- Holds a seam-finding laser beside a robot's welding torch.
- Datum: midway between two M6 threads, 28 mm apart and 12 deep, in the flat back of a torch clamp. That back is 52 mm wide and 20 mm along the torch.
- The laser, 0.55 kg, has two M6 threads 40 mm apart and 11 deep, 45 mm from the datum toward the wire tip. It sits on the side away from the torch.
- The torch's surface is at least 14 mm behind the clamp's back face.
- Load: quick stops of about 3 g; the laser must not shift against the torch.
- Spatter and radiant heat.
- 40 a year.

Both faces are flat and parallel, so the bracket can be a flat plate with four holes. There is no bend to spring or to set wrongly. It measures 56 x 72 mm, just wider than the clamp, and reaches 14 mm past the laser's screws.

The laser's screws go in from the torch side. Their 6 mm heads fit in the 14 mm behind the plate, and sit beyond the clamp's edge.

At 3 g the laser pulls with 16 N. Even 60 mm out, that is 1 N m, or about 4 MPa in a 6 mm plate at its holes. The thickness is there for stiffness. With M6 x 16 screws it leaves 10 mm in the threads.

Aluminium 5052 keeps the tool light and needs no paint. Laser cutting gives the outline and the 6.6 mm holes.

The model, in CadQuery:

```python
"""Laser bracket."""

import cadquery as cq

CLEAR = {3: 3.4, 4: 4.5, 5: 5.5, 6: 6.6, 8: 9, 10: 11, 12: 13.5, 16: 17.5, 20: 22}
CLAMP_SCREWS = [(14, 0), (-14, 0)]

HOLDER_T = 6
LASER_SCREWS = [(20, -45), (-20, -45)]


def make_laser_bracket():
    return (
        cq.Workplane("XY")
        .center(0, -23)
        .rect(56, 72)
        .extrude(HOLDER_T)
        .edges("|Z")
        .fillet(6)
        .cut(
            cq.Workplane("XY")
            .pushPoints(CLAMP_SCREWS + LASER_SCREWS)
            .circle(CLEAR[6] / 2)
            .extrude(HOLDER_T)
        )
    )


result = make_laser_bracket()
```
